An incubator's glass inner door swings on two upright 4 mm pins, one at its top and one at its bottom, that stand 5.5 mm out of clamps on the pane, each through a 0.8 mm washer; a bearing for each pin is needed on the steel frame, whose face is 12.5 mm behind the pins' axis. The frame has two M4 fixing points for each, 2 and 32 mm from the axis towards the pane's middle and 12.8 mm beyond the clamp's end face at the bottom, 13.3 mm at the top, and the outer door's gasket meets the frame 24 mm beyond that face. The lower bearing carries the door's 44 N, both take 18 N sideways, the place is humid and wiped with ethanol, and 2,000 are needed a year.

The pin stands in front of the frame and the screws go into it, so an angle joins them: a leaf for the pin and a leg against the frame. It is laser-cut from 2.5 mm 304L and folded once. If only 20 mm of the leaf's width beside the pin works, the lower lug bends at 44 x 10 / (20 x 2.5²/6) = 21 MPa.

The leaf has two pivot holes, 34 mm apart, placed evenly about the screws. Turned over, the same lug therefore serves the other end of the door. The holes are reamed to 4.2 mm after folding, for an easy turning fit on the 4 mm pin.

The 4.5 mm screw holes lie 12 mm from the leaf's outer face, so an 8 mm screw head clears the bend by 3 mm. The leg is 17.5 mm high and stops about 5 mm short of the outer door's gasket at the top. Its free corners are rounded to 4 mm.

The part in CadQuery (millimetres):

```python
"""Glass lug, the way up that it has at the door's top.

x = 0 is midway between the screws, y = 0 the frame's face and z = 0 the leaf's face towards the clamp.
"""

import cadquery as cq

GLASS_T = 5
GLASS_Y = -10
GLASS_MID = GLASS_Y - GLASS_T / 2
LUG_T = 2.5
LUG_PIN = 17
LUG_PITCH = 30
LUG_SCREW = 12

front = GLASS_MID - 6
top = LUG_SCREW + 5.5
bend = 2 * LUG_T  # outer bend radius

lug = (
    cq.Workplane("YZ")
    .moveTo(front, 0)
    .lineTo(-bend, 0)
    .tangentArcPoint((0, bend), relative=False)
    .lineTo(0, top)
    .lineTo(-LUG_T, top)
    .lineTo(-LUG_T, bend)
    .tangentArcPoint((-bend, LUG_T), relative=False)
    .lineTo(front, LUG_T)
    .close()
    .extrude(LUG_PIN + 6, both=True)
)
lug = lug.edges("(|Z and <Y) or (|Y and >Z)").fillet(4)

# pin holes in the foot, screw holes in the upright
lug = (
    lug.copyWorkplane(cq.Workplane("XY"))
    .pushPoints([(-LUG_PIN, GLASS_MID), (LUG_PIN, GLASS_MID)])
    .circle(4.2 / 2)
    .cutThruAll()
    .copyWorkplane(cq.Workplane("XZ"))
    .pushPoints([(-LUG_PITCH / 2, LUG_SCREW), (LUG_PITCH / 2, LUG_SCREW)])
    .circle(4.5 / 2)
    .cutThruAll()
)

result = lug
```
